When an electric cylinder overruns its upper limit switch, a metal tube on its 38 mm rod would strike the end cap, and a cushion between them has to soften that. The tube's end face runs from 38.2 to 47.6 mm in diameter; the cap's flat face, to which the cushion is fixed, runs from 43 to 62 mm, inside a barrel of 63 mm bore, and up to 20 mm of length is free. The rod slides through at 333 mm/s and must not be touched, the drive may push on with up to 5.7 kN, and there is some grease about. Contact is a mishap, not part of each ride. 300 cushions are made a year.

A flat rubber washer, cut by water jet from 12 mm sheet, needs no mould and can be glued to the cap. Its bore is 41 mm, which keeps it 1.5 mm off the rod all round. Its outside is 58 mm: wide enough for a good glued face, yet 2.5 mm short of the barrel, because rubber keeps its volume and has to bulge somewhere.

The tube lands on a ring only 3.3 mm wide, about 460 mm². At the full 5.7 kN that is 12 MPa, and the rubber will be squeezed hard there. I accept this since the switch normally stops the leg first. But soft rubber would give by about half and bulge inward onto the rod, so the sheet must be polyurethane rubber of 95 Shore A, which also bears the grease. Under that push it gives by about a fifth, 2.4 mm. Even if all the 1100 mm³ that this displaces went inward, over the 9.6 mm of height that is left, it would stand 0.9 mm out of the bore on average and 1.4 mm at mid-height, still just short of the rod. It also stops the leg more sharply than soft rubber, and that blow is to be measured in the test. A hit at full speed can squeeze the washer further than the push alone, so the rod is then to be looked at for rubbing; if there is any, the bore must grow to 43 mm. How many such hits a washer stands is to be tested, and one that has been hit hard should be looked at.

CAD program (build123d, mm):

```python
"""Upper buffer."""

from build123d import *

BUFFER_T = 12
ROD_D = 38


def outline(points, corner=0):
    with BuildSketch() as sketch:
        Polygon(*points, align=None) if sum(a[0] * b[1] - b[0] * a[1] for a, b in zip(points, [*points[1:], points[0]])) > 0 else Polygon(*points[::-1], align=None)
        if corner:
            fillet(sketch.vertices(), corner)
    return sketch.sketch


def turned(profile):
    """A round piece from its half section (r, z)."""
    with BuildPart() as piece:
        revolve(Plane.XZ * outline(profile), axis=Axis.Z)
    return piece.part


def ring(bore, d, height, edge=0.0):
    r, big = bore / 2, d / 2
    if not edge:
        return turned([(r, 0), (big, 0), (big, height), (r, height)])
    return turned([(r + edge, 0), (big - edge, 0), (big, edge), (big, height - edge), (big - edge, height), (r + edge, height), (r, height - edge), (r, edge)])


result = ring(ROD_D + 3, 58, BUFFER_T)
```
